We need the lower shell of a folding four-rotor camera craft, 200,000 a year, for dry use. Measure from the ground midway between the rotors, with +y to the tail.

- The upper frame meets it at z 19.2 mm. Its 3.1 mm spigots come down to z 16.6 at x ±9.2, y 30.8. A 1.4 mm screw enters each from below, and two more pass up through the frame at x ±10.2, y -29.
- Arms pivot at x ±19, y ±25.3 on 2.5 mm pins ending at z 14.9. Each is 5.7 wide with its underside at z 16.6, and folds 117° toward mid-body from 31° off the x axis. A sprung bump with 50° flanks, 3.6 from the pivot, must catch at both ends.
- A 20 x 32 x 7.5 cell enters from below, centred at y 2.5, under a 1.5 mm foam pad. A door then holds its underside at z 8.2. The circuit board starts at z 17.8.
- The camera tilts about y -29.6, z 13.7, on 2.1 mm stubs with 1 mm O-rings at x ±6.95.

A hard landing puts 28 N on a foot 18.7 mm from its pivot.

One moulding has to carry the arms, camera and cell, so I use ABS and injection moulding, with a 1 mm floor and walls near 0.95 mm.

The lower lugs grow out of the hull at the pivots. They are 1.6 mm thick under the arm and bored 2.7 mm, which leaves the pin 0.2 mm of play. Two dimples in each, 0.35 mm deep, catch the bump with the arm open and folded.

The cell's bay has end walls and a roof moulded in. The roof's inside is at z 16.7, so the cell squeezes the pad to 1.0 mm. Its outside ends 0.15 mm below the board. The bay opens downward through the hatch, so the cavity can form it without slides.

Half-round seats of 1.82 mm radius squeeze the camera's O-rings to 0.77 mm. The rear screw towers have sockets with about 0.1 mm of clearance all round the frame's spigots, which line up the two shells.

The model, in CadQuery:

```python
"""Belly."""

import math
import cadquery as cq

WALL = 0.95
SEAM = 19.2  # belly meets frame
GAP = 0.1  # between mouldings that nest or run
PIVOT_X, PIVOT_Y = 19, 25.3
ARM_SPLAY = 31
FOLD = 117
ARM_WIDTH = 5.7
ARM_LOW = 16.6
ROOT_R = 3.35
LUG_LOW = 14.9
PIN_D = 2.5
LUG_PLAY = 0.2
LEAD_IN = 0.35
DETENT_R, DETENT_FLANK, DIMPLE = 3.6, 50, 0.35  # 2.3 N at the dimple's rim hold an arm with about 20 N mm
DETENT_PRESET = 0.3  # the free leaf reaches this far past its dimple's floor, so it always presses
DETENT_H = GAP + DIMPLE + DETENT_PRESET
WAIST = [(12.9, -3.9, 0), (13.5, 8, 0)]
HUMP = [(12, 3.8, 0), (15.5, 13.8, 2), (13.6, 36.3, 6)]
BELLY_RIM = [(10, -36.7, 0), (15.2, -30.3, 5), (15.2, -8, 0), *WAIST, *HUMP[1:]]
BELLY_HULL = [(10.9, -33.9, 0), (15.2, -28.1, 0), *BELLY_RIM[2:]]
FRONT_LUG = [(12, -29.6, 0), (19.7, -30.7, 2), (22.7, -28.2, 2), (24, -24.9, 2), (22.7, -21.5, 2), (12, -15.6, 0)]
REAR_LUG = [(11, 13.6, 0), (23.2, 21.2, 2), (24.3, 25, 2), (22.9, 28.4, 2), (19.9, 30.4, 2), (11, 28.9, 0)]
FLOOR, CHIN, BAND_LOW = 7.2, 12.4, 17.3
GRILLE_X = 6.8
GRILLE_PITCH = 1.15
GRILLE_RIBS = 2
GRILLE_FRONT = -34.2
GRILLE_BACK = -32.3
CAMERA_Y = -29.6
CAMERA_Z = 13.7
CAMERA_A = 6.2
CAMERA_FRONT = 4.9
STUB_D, STUB_END, NOTCH_X = 2.1, 7.5, CAMERA_A + 0.2
RING_CORD = 1
RING_SEAT_R = STUB_D / 2 + 0.77 * RING_CORD
SADDLE = RING_SEAT_R + 1  # half the width of the frame's saddles over the O-rings
TAB_T = 1.2
SCREW_CLEAR = 1.7
SCREW_WELL = 3
BOSS_D = 3.2
FRONT_SCREW, FRONT_SEAT = (10.2, -29), SEAM - 1
REAR_SCREW, REAR_SEAT, SPIGOT_LOW = (9.2, 30.8), 15.6, 16.6
BOARD_Z = 17.8
INLET_X, INLET_Y, INLET = (8.9, 11.2), -18.2, (1.2, 4.6)
CELL = (20, 32, 7.5)
CELL_Y = 2.5
CELL_FRONT, CELL_END = CELL_Y - CELL[1] / 2, CELL_Y + CELL[1] / 2
BAY_X, BAY_FRONT, BAY_REAR, BAY_TOP, PLUG_GAP = CELL[0] / 2 + 0.4, CELL_FRONT - 0.4, CELL_END + 0.4, 16.7, 7.6
GUIDES_Y, GUIDE_TOP, GUIDE_T = (BAY_FRONT - WALL / 2, -9, 12, BAY_REAR + WALL / 2), 14.5, 1.2
LATCH_X = 7
LATCH_FACE = -19
NAIL_WIDTH = 10
NAIL_DEPTH = 3
HATCH_FRONT, HATCH_REAR, HATCH_TAIL_X = LATCH_FACE - GAP, 31.5, 6.4
HATCH = [(LATCH_X + 0.2, HATCH_FRONT, 0), (LATCH_X + 0.2, BAY_FRONT, 0), (BAY_X, BAY_FRONT, 0), (BAY_X, BAY_REAR + WALL, 0), (HATCH_TAIL_X, 23.5, 1), (HATCH_TAIL_X, HATCH_REAR, 1)]


def pair(x, y):
    return [(x, y), (-x, y)]


def polar(length, angle):
    return cq.Vector(length * math.cos(math.radians(angle)), length * math.sin(math.radians(angle)))


def heading(end, folded=0):
    """The way a left arm points, in degrees from +x."""
    return end * (ARM_SPLAY - folded)


def whole(half):
    return [*half, *((-x, y, r) for x, y, r in reversed(half))]


def outline(corners, inset=0, z=0):
    """The lines and arcs of an anticlockwise outline at height z, drawn in by inset."""
    points = [cq.Vector(x, y, z) for x, y, _ in corners]
    ways = [(b - a).normalized() for a, b in zip(points, points[1:] + points[:1])]
    up = cq.Vector(0, 0, 1)
    bends = []
    for point, (_, _, radius), before, after in zip(points, corners, ways[-1:] + ways, ways):
        turn = math.atan2(before.cross(after).z, before.dot(after))
        corner = point + up.cross(before + after) * (inset / (1 + math.cos(turn)))
        leg = radius and max(radius - math.copysign(1, turn) * inset, 0.3) * math.tan(abs(turn) / 2)
        bends.append((corner - before * leg, before, corner + after * leg))
    edges = []
    for (start, way, end), following in zip(bends, bends[1:] + bends[:1]):
        if start != end:
            edges.append(cq.Edge.makeTangentArc(start, way, end))
        edges.append(cq.Edge.makeLine(end, following[0]))
    return edges


def facet(a, b):
    """The plane, cone or blend between two edges, one above the other."""
    if a.geomType() == "LINE":
        corners = [a.positionAt(0), a.positionAt(1), b.positionAt(1), b.positionAt(0)]
        return cq.Face.makeFromWires(cq.Wire.makePolygon(corners, close=True))
    low, high = a.arcCenter(), b.arcCenter()
    if (low - high).cross(cq.Vector(0, 0, 1)).Length < 1e-7:
        section = cq.Wire.makePolygon([low, a.positionAt(0), b.positionAt(0), high], close=True)
        axis = a.tangentAt(0).cross(a.tangentAt(1))
        sector = cq.Solid.revolve(cq.Face.makeFromWires(section), math.degrees(a.Length() / a.radius()), low, low + axis)
        return next(face for face in sector.Faces() if face.geomType() != "PLANE")
    return cq.Face.makeRuledSurface(a, b)


def faceted(corners, *levels):
    """A solid with flat facets through levels of (z, inset)."""
    rings = [outline(corners, inset, z) for z, inset in levels]
    sides = [facet(a, b) for low, high in zip(rings, rings[1:]) for a, b in zip(low, high)]
    ends = [cq.Face.makeFromWires(cq.Wire.assembleEdges(ring)) for ring in (rings[0], rings[-1])]
    return cq.Workplane(obj=cq.Solid.makeSolid(cq.Shell.makeShell([*ends, *sides])))


def turned(*profile):
    """A body of revolution about z, from (r, z) corners."""
    return cq.Workplane("XZ").polyline(profile).close().revolve(360, (0, 0, 0), (0, 1, 0))


def peg(d, start, end, draft=1):
    """A round boss or core pin, d across at height end and wider toward start."""
    wide = d + 2 * abs(end - start) * math.tan(math.radians(draft))
    return turned((0, start), (wide / 2, start), (d / 2, end), (0, end))


def rib(x0, x1, y0, y1, start, end, draft=1):
    """A block with these sides at height start, which narrows toward end."""
    corners = [(x0, y0, 0), (x1, y0, 0), (x1, y1, 0), (x0, y1, 0)]
    return faceted(corners, (start, 0), (end, abs(end - start) * math.tan(math.radians(draft))))


def both_sides(solid):
    return solid.mirror("YZ", union=True)


def lead_in(d, mouth):
    """The chamfer at the upper end of a bore."""
    return peg(d, mouth, mouth - LEAD_IN, 45)


def fork(end, start, stop):
    """The room that a left arm sweeps between its lugs, with the window for its leads. Its two flanks are the stops."""
    spread, folded = heading(end), heading(end, FOLD)
    flanks = [polar(ARM_WIDTH / 2, spread + end * 90), polar(ARM_WIDTH / 2, folded - end * 90)]
    fan = [cq.Vector(0, 0, 0), flanks[0], flanks[0] + polar(12, spread), polar(14, (spread + folded) / 2), flanks[1] + polar(12, folded), flanks[1]]
    pivot = (PIVOT_X, end * PIVOT_Y, start)
    return (
        cq.Workplane("XY", origin=pivot).circle(ROOT_R + 1.5 * GAP).extrude(stop - start)
        .union(cq.Workplane("XY", origin=pivot).polyline(fan).close().extrude(stop - start))
        .union(cq.Workplane("XY", origin=pivot).moveTo(-4, -end * 1.7).rect(6, 3.4).extrude(stop - start))
    )


def chin(lift):
    """What the rising underside of the nose cuts away."""
    return (
        cq.Workplane("YZ", origin=(-20, lift / 4, lift))
        .polyline([(-40, 0), (-7, 0), (-31, CHIN), (-40, CHIN)])
        .close()
        .extrude(40)
    )


def across_nose(radius, reach):
    """A cylinder on the camera's tilt axis."""
    return cq.Workplane("YZ", origin=(-reach, CAMERA_Y, CAMERA_Z)).circle(radius).extrude(2 * reach)


def bay(wall=0):
    """The cell's room, or the outside of its end walls and roof. Its long sides are open to the hull."""
    return rib(-BAY_X, BAY_X, -40, 40, FLOOR + 1, BAY_TOP + wall, 2.2).intersect(
        rib(-20, 20, BAY_FRONT - wall, BAY_REAR + wall, FLOOR + 1, BAY_TOP + wall, 0.6)
    )


def plug_gap():
    """The gap in the bay's rear wall for the cell's plug and the pigtail."""
    return rib(-PLUG_GAP / 2, PLUG_GAP / 2, CELL_END - 0.5, BAY_REAR + WALL + 0.6, FLOOR + 1, BOARD_Z, 3)


def detent(grow=0):
    height = DETENT_H + grow
    return turned((0, ARM_LOW - height), (0.2, ARM_LOW - height), (0.2 + height / math.tan(math.radians(DETENT_FLANK)), ARM_LOW), (0, ARM_LOW))


def belly_skin():
    skin = (
        faceted(whole(BELLY_HULL), (FLOOR, 2), (FLOOR + 1.2, 1.05), (BAND_LOW, 0.2))
        .cut(chin(0))
        .union(faceted(whole(BELLY_RIM), (BAND_LOW, 0.2), (SEAM, 0)))
    )
    for lug in (FRONT_LUG, REAR_LUG):
        skin = skin.union(both_sides(faceted(lug, (LUG_LOW, 0.8), (ARM_LOW - 0.5, 0.05), (SEAM, 0))))
    skin = skin.union(across_nose(RING_SEAT_R + WALL, STUB_END + 1.1))  # floor of the camera's sockets
    # Ribbed cheeks and their corner posts
    for k in range(GRILLE_RIBS):
        x = GRILLE_X + (k + 0.5) * GRILLE_PITCH
        skin = skin.union(both_sides(rib(x - 0.42, x + 0.42, GRILLE_FRONT, GRILLE_BACK, BAND_LOW + 0.3, CHIN + 0.2, 0.6)))
    post = [(9.4, -34.4, 0.8), (11.5, -34.4, 0.8), (11.7, -31, 0.8), (9.4, -31, 0.8)]
    skin = skin.union(both_sides(faceted(post, (CHIN - 1.1, 0.5), (CHIN - 0.6, 0.15), (BAND_LOW + 0.3, 0))))
    # Camera notch
    skin = skin.cut(rib(-NOTCH_X - 0.1, NOTCH_X + 0.1, CAMERA_Y - CAMERA_FRONT - 0.95, CAMERA_Y + 5.2, FLOOR, SEAM, 0.55))
    # Hatch, cell bay and screw wells
    skin = skin.cut(faceted(whole(HATCH), (FLOOR - 1, -0.05), (FLOOR + 1, 0))).cut(bay()).cut(plug_gap())
    for at, seat in ((FRONT_SCREW, FRONT_SEAT), (REAR_SCREW, REAR_SEAT)):
        skin = skin.cut(both_sides(peg(SCREW_WELL, FLOOR - 1, seat, 0.6).translate((*at, 0))))
    return skin


def belly_room():
    room = (
        faceted(whole(BELLY_HULL), (FLOOR + 1, 2.1), (FLOOR + 1.6, 2), (SEAM + 1, WALL))
        .cut(chin(WALL))
        .union(faceted(whole([*BELLY_RIM[:2], (BELLY_RIM[1][0], -26, 0)]), (BAND_LOW + WALL, 1.15), (SEAM + 1, 1.05)))
        # Walls round the camera
        .cut(rib(-NOTCH_X - 2.5, NOTCH_X + 2.5, -35.8, CAMERA_Y + 4.1, FLOOR, BAND_LOW + WALL))
        .cut(rib(-NOTCH_X - 1.2, NOTCH_X + 1.2, -30, CAMERA_Y + 6.3, FLOOR, CAMERA_Z - TAB_T / 2))
        # Cell bay, and the ribs that tie its ends to the hull and guide the cell's sides
        .cut(bay(WALL))
        .cut(plug_gap())
    )
    for y in GUIDES_Y:
        room = room.cut(both_sides(rib(BAY_X - 1, 16, y - GUIDE_T / 2, y + GUIDE_T / 2, FLOOR, GUIDE_TOP, 0.6)))
    # Notch for the fingernail that works the latch, and air inlets
    nail = (
        cq.Workplane("XY", origin=(0, HATCH_FRONT, FLOOR))
        .rect(NAIL_WIDTH, 2 * NAIL_DEPTH)
        .extrude(2.5)
        .edges("|Z")
        .fillet(1)
    )
    inlets = (
        cq.Workplane("XY", origin=(0, 0, FLOOR))
        .pushPoints([at for x in INLET_X for at in pair(x, INLET_Y)])
        .slot2D(INLET[1], INLET[0], 90)
        .extrude(2.5)
    )
    room = room.union(nail).union(inlets)
    # Screw towers, tied to the walls
    front, rear = (*FRONT_SCREW, 0), (*REAR_SCREW, 0)
    spigot = turned((0, REAR_SEAT), (SCREW_CLEAR / 2, REAR_SEAT), (SCREW_CLEAR / 2, SPIGOT_LOW), (BOSS_D / 2 + 0.05, SPIGOT_LOW), (BOSS_D / 2 + 0.1, SEAM), (0, SEAM))
    room = (
        room.cut(both_sides(peg(SCREW_WELL + 2 * WALL + 0.1, FLOOR, SEAM, 0.6).translate(front)))
        .union(both_sides(peg(SCREW_CLEAR, FRONT_SEAT, SEAM, 0).translate(front)))
        .cut(both_sides(rib(FRONT_SCREW[0] + 1, 15, FRONT_SCREW[1] - 2.2, FRONT_SCREW[1] + 1.6, FLOOR, SEAM - 0.5)))
        .cut(both_sides(rib(REAR_SCREW[0] + 1, 15, REAR_SCREW[1] - 1.6, 36, FLOOR, REAR_SEAT)))
        .cut(both_sides(peg(BOSS_D + 2 * WALL, FLOOR, SEAM - 0.4, 0.6).translate(rear)))
        .union(both_sides(spigot.translate(rear)))
        # Slots for the frame's saddles, and under them the lower seats of the O-rings
        .union(rib(-STUB_END - 0.3, STUB_END + 0.3, CAMERA_Y - SADDLE - 0.17, CAMERA_Y + SADDLE + 0.17, SEAM + 1, CAMERA_Z, 1.1))
        .union(across_nose(RING_SEAT_R, STUB_END + 0.15))
    )
    # Vents in the cheeks
    vent = rib(-0.75, 0.75, 0, 1, SEAM, 15, 0.6).rotate((0, 0, 0), (0, 0, 1), 51).translate((12.85, -31.3, 0))
    room = room.union(both_sides(vent))
    # Forks, bores for the pins, and the dimples of the detents
    for end in (-1, 1):
        pivot = cq.Vector(PIVOT_X, end * PIVOT_Y, 0)
        room = (
            room.union(both_sides(fork(end, ARM_LOW - GAP, SEAM + 1)))
            .union(both_sides(peg(PIN_D + LUG_PLAY, ARM_LOW, LUG_LOW, 0).translate(pivot)))
            .union(both_sides(lead_in(PIN_D + LUG_PLAY, ARM_LOW - GAP).translate(pivot)))
        )
        for folded in (0, FOLD):
            dimple = detent(-DETENT_PRESET).translate(pivot + polar(DETENT_R, heading(end, folded)))
            room = room.union(both_sides(dimple))
    return room


result = belly_skin().cut(belly_room())
```
